Design the neck of an air-cooled MIG torch for a welding robot, 400 a year. It carries 250 A and shielding gas from the torch body to the gas diffuser, and turns the wire's path by 22°.

Take the place of its rear end in the body as zero. The body's bore is 12.8 mm up to 22 mm, with a gas-seal groove 15 mm across from 10 to 12 mm, holding an O-ring of 12.5 × 1.5 mm. A ferrule with a 12.64 mm bore is pressed on from 22 to 32 mm. The two straight axes cross at 113 mm. The diffuser's 12.8 mm bore covers the neck from 33 to 50 mm beyond that point, where the neck ends, and is silver-brazed on. A wire liner 4 mm across passes through, with the gas flowing round it.

Current and gas share one path here, so a copper tube does both jobs. I choose 12.7 mm outside with a 2.1 mm wall, which fits the body and diffuser bores with 0.1 mm of play and the ferrule with 0.06 mm of grip.

The wall gives 70 mm² of copper, or 3.6 A/mm² at 250 A. Over 163 mm of tube that is about 2.5 W of loss when cold. Inside, the 8.5 mm bore leaves 44 mm² for gas round the liner.

The tube is bent at a centreline radius of 80 mm. Its outer side stretches about 8 %, and the bend ends 15.6 mm past the crossing point, well before the diffuser at 33 mm.

The rear end must enter the O-ring without cutting it. A turned 15° cone, 2.5 mm long, brings the end down to 11.4 mm, below the ring's 12 mm opening in its groove. Its edges are polished round, and the neck is nickel-plated.

The model, in CadQuery:

```python
"""Torch neck. Its rear end, the brief's zero, lies at z = 20. The edges of its lead-in are polished round"""

from math import cos, radians, sin, tan
import cadquery as cq

NECK_D, NECK_WALL, NECK_START, NECK_KNEE, NECK_BEND, NECK_R, NECK_END = 12.7, 2.1, 20, 133, 22, 80, 50
NECK_LEAD, NECK_LEAD_ANGLE = 2.5, 15  # the cone on the neck's end that leads it into the torch body's O-ring, to ISO 3601-2


def polar(radius, angle, centre=(0, 0)):
    return centre[0] + radius * cos(radians(angle)), centre[1] + radius * sin(radians(angle))


def along_neck(outside, bore, start, end):
    """A tube round the neck's bend, from a height in the torch to a length past the knee."""
    tangent = NECK_R * tan(radians(NECK_BEND / 2))  # from the knee to either end of the bend
    path = (
        cq.Workplane("YZ")
        .moveTo(0, start)
        .lineTo(0, NECK_KNEE - tangent)
        .tangentArcPoint(polar(tangent, 90 + NECK_BEND, (0, NECK_KNEE)), relative=False)
        .lineTo(*polar(end, 90 + NECK_BEND, (0, NECK_KNEE)))
    )
    return cq.Workplane("XY", origin=(0, 0, start)).circle(outside / 2).circle(bore / 2).sweep(path)


NECK_CONE = [(NECK_D / 2 - NECK_LEAD * tan(radians(NECK_LEAD_ANGLE)), NECK_START), (NECK_D / 2 + tan(radians(NECK_LEAD_ANGLE)), NECK_START + NECK_LEAD + 1)]

tube = along_neck(NECK_D, NECK_D - 2 * NECK_WALL, NECK_START, NECK_END)
lead_in = (
    cq.Workplane("XZ")
    .polyline([*NECK_CONE, (NECK_D, NECK_START)])
    .close()
    .revolve(360, (0, 0, 0), (0, 1, 0))
)

result = tube.cut(lead_in)
```
